- Datum: the top of the floor inside a robot's head, and the vertical plane 10 mm behind the display board's back.
- Job: hold that board upright behind a visor.
- Board: 150 × 100 mm, light, centred 107 mm above the floor. It stands on four 10 mm standoffs with M3 studs, at ±60 across and ±44 up from its centre.
- Its cable plugs into the back, 8 mm below the centre, and comes from behind.
- Floor: printed plastic. Two 2.9 mm tapping screws, ±36 across and 18 mm behind the datum plane, are driven from above.
- At the datum plane the floor ends 65 mm either side of the middle.
- Only the robot's own jolts load it. Indoors, dry.
- Quantity: 100 a year.

An upright board over a flat floor calls for an angle. I laser-cut it from 3.04 mm aluminium 5052-H32, which bends without cracking, and fold it once.

The foot runs 27 mm backward, away from the board, so a screwdriver reaches both screws from above. It is 96 mm wide and stays within the 130 mm that the floor offers at the bend. Above the foot the sheet widens to 136 mm, to reach the standoffs with 8 mm of metal beyond their centres. It ends 159 mm up, just above the board.

The four standoff holes are tapped M3 in the sheet, which gives six turns and saves nuts behind it.

A window of 90 × 60 mm, centred on the board, lets the cable come straight to its socket and can be reached through with the plug. The frame left round it is ample for a light board.

The part in OpenSCAD (millimetres):

```openscad
// Face bracket.

$fn = 96;

CLEARANCE = 3.2;  // holes for 2.9 screws
MEDIUM = 3.04;
NECK_Z = 1330;
HEAD_FLOOR_T = 18;
FACE_Z = 1455;
FACE_SIZE = [150, 100];
FACE_HOLES = corners(60, 44);
FACE_FOOT = 27;
FACE_FOOT_W = 96;
FACE_FOOT_HOLES = [[-36, 18], [36, 18]];

FACE_RISE = FACE_Z - NECK_Z - HEAD_FLOOR_T;

half = FACE_HOLES[2][0] + 8;
low = FACE_RISE - FACE_SIZE[1] / 2 - 2;
top = FACE_RISE + FACE_SIZE[1] / 2 + 2;

function corners(x, y) = [[-x, -y], [x, -y], [x, y], [-x, y]];

function arc(centre, r, from, to, steps = 24) =
    [for (i = [0:steps])
        let (a = from + (to - from) * i / steps)
        centre + r * [cos(a), sin(a)]];

// The section of a right-angled bracket, bent at an inside radius of one thickness.
module angle(foot, leg, thickness) {
    bend = [2 * thickness, 2 * thickness];
    polygon(concat(
        [[foot, 0]],
        arc(bend, 2 * thickness, 270, 180),
        [[0, leg], [thickness, leg]],
        arc(bend, thickness, 180, 270),
        [[foot, thickness]]
    ));
}

module outline() {
    right = concat(
        [[FACE_FOOT_W / 2, 0], [FACE_FOOT_W / 2, low / 3], [half, low]],
        arc([half - 5, top - 5], 5, 0, 90)
    );
    left = [for (i = [len(right) - 1:-1:0]) [-right[i][0], right[i][1]]];
    difference() {
        polygon(concat(right, left));
        translate([0, FACE_RISE])
            offset(r = 8)
                square([0.6 * FACE_SIZE[0] - 16, 0.6 * FACE_SIZE[1] - 16], center = true);
    }
}

// Holes right through the part.
module holes(points, diameter) {
    for (p = points)
        translate([p[0], p[1], 0])
            cylinder(d = diameter, h = 200, center = true);
}

difference() {
    intersection() {
        rotate([90, 0, 90])
            linear_extrude(height = 2 * half, center = true)
                angle(FACE_FOOT, top, MEDIUM);
        rotate([90, 0, 0])
            linear_extrude(height = 4 * FACE_FOOT, center = true)
                outline();
    }
    rotate([90, 0, 0])
        holes([for (p = FACE_HOLES) [p[0], FACE_RISE + p[1]]], 3);
    holes(FACE_FOOT_HOLES, CLEARANCE);
}
```
